After its magnets are bonded, a 2 kg motor rotor has to be balanced for 3,000 rpm by taking metal away, in a plane at each end. The magnets and the laminated core can't be cut. Design the piece that gives up the metal.

It sits against the end of the core on a shaft 28.035 mm in diameter, and should also keep the packs from creeping along it. The magnets' crowns lie at radius 39.2, and a glass tape is wound over them and over this piece in one pass. The nearest fixed metal is 2.5 mm from the core's end. Magnetic flux must not find a short way round the magnets through it. One at each end makes 60,000 a year.

Flux rules out ordinary steel, so the plate is 304 stainless, which is practically non-magnetic and dense enough to make small cuts count.

It is a plain ring, stamped from 1.5 mm sheet. That leaves 1 mm to the fixed metal. A 5 mm cut, 1 mm deep, at radius 35 removes 0.155 g, or 5.4 g mm, and doesn't reach the magnets. A 2 kg rotor at 3,000 rpm may keep about 16 g mm at grade G2.5, so one cut is a useful step.

The outside is 78.4 mm, level with the magnets' crowns, so the tape runs on without a ledge.

The bore is 27.975 mm, 0.06 mm tighter than the shaft. The plate then holds by its own press fit and backs up the core, with no screw or weld to upset the balance.

The part in FreeCAD (millimetres):

```python
"""Balance plate."""

import FreeCAD as App
import Part
from FreeCAD import Vector

CORE_BORE = 28
CORE_FLAT = 35
MAGNET_T = 4.15
GLUE_LINE = 0.05
ROTOR_R = CORE_FLAT + GLUE_LINE + MAGNET_T
PLATE_T = 1.5
CORE_GRIP, PLATE_GRIP = 0.035, 0.06  # press fits of the packs, which stay elastic, and of the plates that hold them

disc = Part.makeCylinder(ROTOR_R, PLATE_T)
bore = Part.makeCylinder((CORE_BORE + CORE_GRIP - PLATE_GRIP) / 2, PLATE_T + 2, Vector(0, 0, -1))
plate = disc.cut(bore)

result = plate
Part.show(result)
```
